Grease from a planetary stage must not reach the motor behind it. The part that prevents this also keeps the stage's ring gear from sliding back.

Take the ring gear's rear face as zero, rearward positive. The gear is 40.98 mm outside, with tooth roots at 36.5 mm, in a housing bore of 41 mm. The planet carrier, 28 mm across with a 13 mm hole, reaches to +1.9 and turns at up to 560 rpm. A rotor boss of 10 mm diameter starts at +0.2 and runs back through the middle at up to 4,480 rpm. It ends in a 41 mm disc whose front face is at +3.4.

There is no working load beyond holding the gear. Friction on the boss would cost motor power. We build 1,500 joints a year.

Only 1.5 mm lies between the carrier and the rotor disc, so the closing wall has to be thin. It is a 0.8 mm web from +2.2 to +3.0, which leaves 0.3 mm to the carrier and 0.4 mm to the disc.

A rubbing seal on the boss would run at π × 10 × 4,480/60,000 = 2.3 m/s and take power all the time. Instead a collar surrounds the boss with a 0.3 mm gap. The collar is 12 mm outside and 3 mm long, reaching forward into the carrier's 13 mm hole. Grease thus has to find its way through a long, narrow gap.

The rim is left at full length from 37 mm outward. It backs the ring gear outside the tooth roots and gives 3 mm of seat for bonding in the housing.

Rim and bore are turned from 6061 in one chucking, so that the gap is even. The recess between them is milled.

The model, in build123d:

```python
"""Gear cover."""

from build123d import *

BOND = 0.02  # play for retaining compound
LEAD_IN = 0.3
EDGE = 0.15
RING_SEAT = 41
COVER_L, COVER_WEB, COVER_RECESS_D, COLLAR_D = 3, 0.8, 37, 12
COLLAR_GAP = 0.3  # a gap seal round the rotor hub's boss
HUB_BOSS_D = 10
GEAR_COVER = (
    [(RING_SEAT - BOND, 0, LEAD_IN), (RING_SEAT - BOND, COVER_L, EDGE)],
    [(HUB_BOSS_D + 2 * COLLAR_GAP, 0, EDGE), (HUB_BOSS_D + 2 * COLLAR_GAP, COVER_L, LEAD_IN)])


def chamfered(outline):
    """Outside and inside as points (radius, z), with the chamfers cut."""
    outside, inside = outline
    loop = outside + inside[::-1]
    spots = [Vector(corner[0] / 2, corner[1]) for corner in loop]
    sides = [], []
    for k, (corner, spot) in enumerate(zip(loop, spots)):
        neighbours = spots[k - 1], spots[(k + 1) % len(loop)]
        cut = [spot + (other - spot).normalized() * corner[2] for other in neighbours] if corner[2:] else [spot]
        sides[k >= len(outside)].extend((p.X, p.Y) for p in cut)
    return sides[0], sides[1][::-1]


def half_section(outline):
    outside, inside = chamfered(outline)
    with BuildSketch(Plane.XZ) as section:
        Polygon(*outside, *inside[::-1], align=None)
    return section.sketch


with BuildPart() as cover:
    revolve(half_section(GEAR_COVER), Axis.Z)
    with BuildSketch():
        Circle(COVER_RECESS_D / 2)
        Circle(COLLAR_D / 2, mode=Mode.SUBTRACT)
    extrude(amount=COVER_L - COVER_WEB, mode=Mode.SUBTRACT)

result = cover.part
```
